- Loose half of a split clamp that grips an upright radiation probe on a robot's deck. The other half is fixed to the deck.
- Datum: the probe's axis at the deck's top; this half lies toward -x, mm.
- Probe: 46 across, painted aluminium, 0.21 kg with its plug. It runs through the clamp's full height.
- The fixed half ends at x 0.5. It is 29 high, with 3.4 holes along x at y ±33, z 20, for M3 screws.
- An aerial's foot, 10 across, stands at (-37, -10).
- Hold the probe against 20 N along its axis, ten times its weight.
- The probe comes out for calibration. Ten a year.

With a friction coefficient of 0.2 on two sides, 20 N needs a squeeze of 20 / 0.4 = 50 N, or 25 N a screw. The strap only has to stay stiff enough to pass that on.

It is a half ring, 46 mm inside and 56 mm outside, so its 5 mm wall stays clear of the aerial's foot. It stops at x -0.5, which leaves a 1 mm gap to the other half. The screws therefore squeeze the probe before the ears can meet.

The ears are 7 mm thick and reach y ±39. Even at 200 N a screw, 6 mm from the ring, the root sees 200 x 6 / 237 = 5 MPa. A 2 mm fillet eases the corner.

It is printed upright in PETG. The layers then run round the probe, and the clamp's pull goes along them, not across.

CAD program (CadQuery, mm):

```python
"""Probe strap."""

import cadquery as cq

CLEAR = {2: 2.4, 2.5: 2.9, 3: 3.4, 4: 4.5, 6: 6.6}  # ISO 273 medium
PROBE_D = 46
CLAMP_D, CLAMP_H, CLAMP_GAP, CLAMP_EAR_Y, CLAMP_EAR_T = 56, 29, 1, 39, 7
CLAMP_SCREW, CLAMP_BLEND = (33, 20), 2  # y, z; between ring and ears
SIDES = (-1, 1)  # right, left


def clamp_half(s):
    """Half a ring with its ears, on the side s of the slit."""
    ears = cq.Workplane().box(
        2 * CLAMP_EAR_T + CLAMP_GAP, 2 * CLAMP_EAR_Y, CLAMP_H, centered=(True, True, False)
    )
    inside_corners = cq.selectors.BoxSelector(
        (-CLAMP_EAR_T - CLAMP_GAP, -CLAMP_D / 2, 0),
        (CLAMP_EAR_T + CLAMP_GAP, CLAMP_D / 2, CLAMP_H),
    )
    other_side = (
        cq.Workplane()
        .box(2 * CLAMP_D, 2 * CLAMP_D, CLAMP_H, centered=(True, True, False))
        .translate((s * (CLAMP_GAP / 2 - CLAMP_D), 0, 0))
    )
    return (
        cq.Workplane()
        .circle(CLAMP_D / 2)
        .extrude(CLAMP_H)
        .union(ears)
        .edges("|Z")
        .edges(inside_corners)
        .fillet(CLAMP_BLEND)
        .cut(other_side)
        .cut(cq.Workplane().circle(PROBE_D / 2).extrude(CLAMP_H))
    )


clamp_screws = (
    cq.Workplane("YZ", origin=(-CLAMP_GAP / 2, 0, 0))
    .pushPoints([(s * CLAMP_SCREW[0], CLAMP_SCREW[1]) for s in SIDES])
    .circle(CLEAR[3] / 2)
    .extrude(-CLAMP_EAR_T)
)

strap = clamp_half(-1).cut(clamp_screws)

result = strap
```
